- Carries a robot's wrist at the end of its rolling forearm. Datum: the front face of the driving hub, z = 0, z forward on the roll axis.
- Hub: Ø133 for 14 mm back from z 0, then Ø116; twelve M5 threads on Ø122 from 15° on, and a Ø6 pin on that circle at 0°. A fixed Ø166 collar ends at z -35.
- Wrist fork: face at z 497 with a Ø60 bore, 56 deep; four M8 threads at ±41, ±41, and a Ø6 pin at 41, 0.
- A Ø30 drive shaft runs through. Its front bearing, 25 x 47 x 12, starts at z 535, with a 28 x 40 x 7 seal behind it to keep the wrist's grease out.
- With the roll axis at zero, a 6 mm key must fit this part and the collar at 90°.
- Bending: 870 N m at the rear, 350 at the front; torque 304 N m.
- IP65; build 300 a year.

The part hangs far out on the arm, so it is a hollow casting in aluminium A356, sand cast round a core and machined at both ends.

The main tube is Ø92 outside and Ø80 inside. Near its rear end, with about 765 N m, it sees 765,000/32,700 = 23 MPa. It necks to Ø69 before the fork, where about 390 N m gives 21 MPa. The heat-treated alloy endures about 55.

At the rear a Ø142 bell slips over the hub and is centred by it. It stops 1 mm from the fixed collar and has a notch for the zeroing key. The twelve screws go in from outside, beside the tube.

At the front a 14 mm thick square flange takes four M8 from behind. A Ø60 spigot, 55 long, centres the fork, and the bearing's seat is bored inside it with a circlip groove. The seal has its own bore just behind.

CAD program (FreeCAD, mm):

```python
"""Forearm tube. The hub's front face, z = 0 in the brief, lies at z = 285 here; z runs forward, and u in the names is this z."""

import FreeCAD as App
import Part
from FreeCAD import Vector
from math import cos, radians, sin, tan

CLEARANCE = {3: 3.4, 4: 4.5, 5: 5.5, 6: 6.6, 8: 9, 10: 11, 12: 13.5}  # ISO 273
POINT = tan(radians(20))  # height of a 140 degree drill point per mm of radius
PLAY = 0.04
CIRCLIPS = {25: (23.9, 1.2, 3, 4.4), 47: (49.5, 1.75, 4.4, 6.4)}  # DIN 471 and 472: groove, thickness, width, lug
BEARINGS = {698: (8, 19, 6), 6901: (12, 24, 6), 6001: (12, 28, 8), 6003: (17, 35, 10), 6203: (17, 40, 12), 6805: (25, 37, 7), 6005: (25, 47, 12),
            6906: (30, 47, 9), 6911: (55, 80, 13), 6815: (75, 95, 10), 6818: (90, 115, 13)}
DOWELS = {4: 10, 6: 16, 8: 24, 12: 28}  # ISO 2338, diameter and length: each stands half in either piece
Z = Vector(0, 0, 1)


def polar(r, angle, z=0):
    return Vector(r * cos(radians(angle)), r * sin(radians(angle)), z)


def spaced(count, start=0):
    return [start + 360 * k / count for k in range(count)]


def corners(x, y):
    return [(x, y), (-x, y), (-x, -y), (x, -y)]


def oblong(w, h, r, z=0):
    """A rectangular wire with rounded corners."""
    centres = corners(w / 2 - r, h / 2 - r)
    arcs = [Part.makeCircle(r, Vector(x, y, z), Z, 90 * k, 90 * k + 90) for k, (x, y) in enumerate(centres)]
    sides = [Part.makeLine(arcs[k - 1].Vertexes[-1].Point, arcs[k].Vertexes[0].Point) for k in range(4)]
    return Part.Wire([edge for pair in zip(sides, arcs) for edge in pair])


def spin(points):
    """Revolves a section (r, z) about z."""
    wire = Part.makePolygon([Vector(r, 0, z) for r, z in points + points[:1]])
    return Part.Face(wire).revolve(Vector(0, 0, 0), Z, 360)


def pad(w, h, r, height, taper, edge):
    """A drafted pad that stands on z = 0; edge rounds the far rim."""
    inset = height * tan(radians(taper))
    solid = Part.makeLoft([oblong(w, h, r), oblong(w - 2 * inset, h - 2 * inset, r - inset, height)], True, True)
    return solid.makeFillet(edge, [e for e in solid.Edges if e.CenterOfMass.z > height - 0.001])


def dowel_hole(d, mouth, direction):
    """A blind reamed hole that runs from its mouth along a direction."""
    r, depth = d / 2, DOWELS[d] / 2 + 1
    tool = spin([(0, -1), (r, -1), (r, depth), (0, depth + r * POINT)])
    return tool.transformed(App.Placement(mouth, App.Rotation(Z, direction)).toMatrix())


BELL_D, BELL_U0, BELL_U1, HUB_D, HUB_U = 142, 251, 298, 133, 285
TUBE_SCREW_R = 61
FORE_OUTLINE = [(55.5, BELL_U1), (55.5, 311), (50.5, 313), (50, 358), (46, 362), (46, 686), (34.5, 746), (41, 752), (41, 770)]  # r, u
FORE_INSIDE = [(43, HUB_U), (43, 350), (40, 364), (40, 684), (28, 744), (17.5, 790)]
FORE_PADS, FORE_PAD_X = (425, 638), 50
BLOCK_U0, BLOCK_U1, BLOCK_HALF, BLOCK_SCREW = 768, 782, 54, 41
SPIGOT_D, SPIGOT_U, FRONT_BEARING_U = 60, 837, 820
FORE_SEAL = (28, 40, 7)  # keeps the mitre gears' grease out of the tube
FORE_SEAL_U = FRONT_BEARING_U - FORE_SEAL[2] - 1
NOTCH_W = 6
NOTCH_ANGLE = 90
FRONT_CLIP_U = FRONT_BEARING_U + BEARINGS[6005][2]


def forearm_block():
    h = BLOCK_HALF  # square, with draft from both middle planes
    points = [(h + 1, 0), (h, h), (0, h + 1), (-h, h), (-h - 1, 0), (-h, -h), (0, -h - 1), (h, -h)]
    outline = Part.makePolygon([Vector(x, y, BLOCK_U0) for x, y in points + points[:1]])
    block = Part.Face(outline).extrude(Vector(0, 0, BLOCK_U1 - BLOCK_U0))
    return block.makeFillet(8, [e for e in block.Edges if min(abs(e.CenterOfMass.x), abs(e.CenterOfMass.y)) > h - 1])


def forearm_body():
    spigot_r = SPIGOT_D / 2 - PLAY / 2
    body = spin([(0, BELL_U0), (BELL_D / 2, BELL_U0), (BELL_D / 2, BELL_U1), *FORE_OUTLINE,
                 (spigot_r, BLOCK_U1 - 6), (spigot_r, SPIGOT_U), (0, SPIGOT_U)])
    pads = []
    for u in FORE_PADS:
        place = App.Placement(Vector(30, 0, u), App.Rotation(Vector(0, 1, 0), 90))
        pads.append(pad(20, 54, 7, FORE_PAD_X - 30, 3, edge=2).transformed(place.toMatrix()))
    return body.fuse([forearm_block(), *pads]).removeSplitter()


def forearm_room():
    """The hub's recess, the tube's inside, and the seats of the seal, the bearing and its circlip."""
    hub, seal, seat = HUB_D / 2, FORE_SEAL[1] / 2, BEARINGS[6005][1] / 2
    groove, width = CIRCLIPS[47][0] / 2, CIRCLIPS[47][1] + 0.1
    return spin([(0, BELL_U0 - 1), (hub + 0.5, BELL_U0 - 1), (hub + 0.5, BELL_U0), (hub, BELL_U0 + 0.5), (hub, HUB_U), *FORE_INSIDE,
                 (FORE_INSIDE[-1][0], FORE_SEAL_U), (seal, FORE_SEAL_U), (seal, FRONT_BEARING_U - 0.5), (seal + 0.5, FRONT_BEARING_U),
                 (seat, FRONT_BEARING_U), (seat, FRONT_CLIP_U), (groove, FRONT_CLIP_U), (groove, FRONT_CLIP_U + width), (seat, FRONT_CLIP_U + width),
                 (seat, SPIGOT_U - 0.5), (seat + 0.5, SPIGOT_U), (seat + 0.5, SPIGOT_U + 1), (0, SPIGOT_U + 1)])


def bell_notch():
    """A slot through the bell's wall, open at its rear face."""
    r, x = NOTCH_W / 2, HUB_D / 2 - 0.5
    length = BELL_D / 2 + 1 - x
    notch = Part.makeBox(length, NOTCH_W, NOTCH_W, Vector(x, -r, BELL_U0 - r))
    notch = notch.fuse(Part.makeCylinder(r, length, Vector(x, 0, BELL_U0 + r), Vector(1, 0, 0))).removeSplitter()
    return notch.rotated(Vector(0, 0, 0), Z, NOTCH_ANGLE)


bell_holes = [Part.makeCylinder(CLEARANCE[5] / 2, BELL_U1 - HUB_U + 2, polar(TUBE_SCREW_R, a, HUB_U - 1)) for a in spaced(12, 15)]
bell_dowel = dowel_hole(6, Vector(TUBE_SCREW_R, 0, HUB_U), Z)
bell_tap = Part.makeCylinder(4 / 2, 6, polar(BELL_D / 2 - 5, 252, 259), polar(1, 252))  # leak test
block_holes = [Part.makeCylinder(CLEARANCE[8] / 2, BLOCK_U1 - BLOCK_U0 + 2, Vector(x, y, BLOCK_U0 - 1)) for x, y in corners(BLOCK_SCREW, BLOCK_SCREW)]
block_dowel = dowel_hole(6, Vector(BLOCK_SCREW, 0, BLOCK_U1), Vector(0, 0, -1))

tube = forearm_body().cut(forearm_room())
tube = tube.cut([bell_notch(), *bell_holes, bell_dowel, bell_tap, *block_holes, block_dowel])

result = tube
Part.show(result)
```
